On a drone's folding arm a hand screw locks the hinge. This part keeps that screw from being lost when open and from shaking loose when shut.

Datum: the screw's axis on the arm's flat outer face.
- The screw's stem, 5.9 mm across, passes through. Its 10 mm shoulder comes up from below and must be stopped at the face.
- Above is a hand wing, 2.5 mm from the face, which turns with the screw. It carries a sprung 4 mm ball at 6.5 mm radius that needs something to click into, in steps of 30° or less.
- The arm has two M3 threads, 12.5 mm to each side of the axis. Nothing may stand up in the wing's way.
- Opening the screw hard, at 1 N m, pushes outward with about 500 N.
- Rain, dust, rotor vibration.
- 800 a year.

All the functions can be cut into one flat plate: a stop, a ring of detents and two fixings. I laser it from 2 mm half-hard 304, which resists rain and the ball's rubbing. It leaves 0.5 mm under the wing.

The centre hole is 6.4 mm, so the stem runs free but the 10 mm shoulder cannot pass. Round it, twelve 2 mm holes at 6.5 mm radius give a click every 30°. The 4 mm ball sinks 0.27 mm into each, and 1.4 mm of metal stays between holes.

The body is a 19 mm disc with two ears, blended by 3 mm fillets. Countersunk screws lie flush; their cones are 1.7 mm deep, which the 2 mm plate can hold. Each takes about 250 N of the 500 N. After cutting, only the two countersinks remain to be machined.

In ordinary soft 304 the plate would be too weak for a hard opening. Each screw's 250 N acts about 10 mm from the shoulder's push and bends the middle with 2.5 N m, where the centre hole and two detents leave 8.6 mm of the 19 mm width: about 440 MPa, against a yield of some 210 MPa. So I order the sheet half hard: it yields at about 760 MPa, 1.7 times that stress.

The model, in CadQuery:

```python
"""Lock keeper. Stops the lock screw's shoulder on its way out, and has the detent's holes"""

import cadquery as cq

CLEAR = {3: 3.4, 4: 4.5, 5: 5.5, 6: 6.6, 8: 8.1}  # clearance holes by thread size; this part uses the M3
KEEPER_T = 2  # half-hard 304: soft sheet would bend when the screw is opened hard
KEEPER_D = 19
KEEPER_EAR = 8.4
KEEPER_SCREWS = 25
DETENT_R, DETENT_HOLE, DETENTS = 6.5, 2, 12  # a sprung ball in the wing clicks into these during the last turn
WING_STEM = 6
SUNK_HEAD = 6.72

ears = cq.Workplane("XY").slot2D(KEEPER_SCREWS + KEEPER_EAR, KEEPER_EAR).extrude(KEEPER_T)

keeper = (
    cq.Workplane("XY")
    .circle(KEEPER_D / 2)
    .extrude(KEEPER_T)
    .union(ears)
    .edges("|Z")
    .filter(lambda e: abs(e.Center().x) < KEEPER_D / 2)
    .fillet(3)
    .faces(">Z")
    .workplane(origin=(0, 0, KEEPER_T))
    .hole(WING_STEM + 0.4)
    .polarArray(DETENT_R, 0, 360, DETENTS)
    .hole(DETENT_HOLE)
    .pushPoints([(-KEEPER_SCREWS / 2, 0), (KEEPER_SCREWS / 2, 0)])
    .cskHole(CLEAR[3], SUNK_HEAD, 90)
)

result = keeper
```
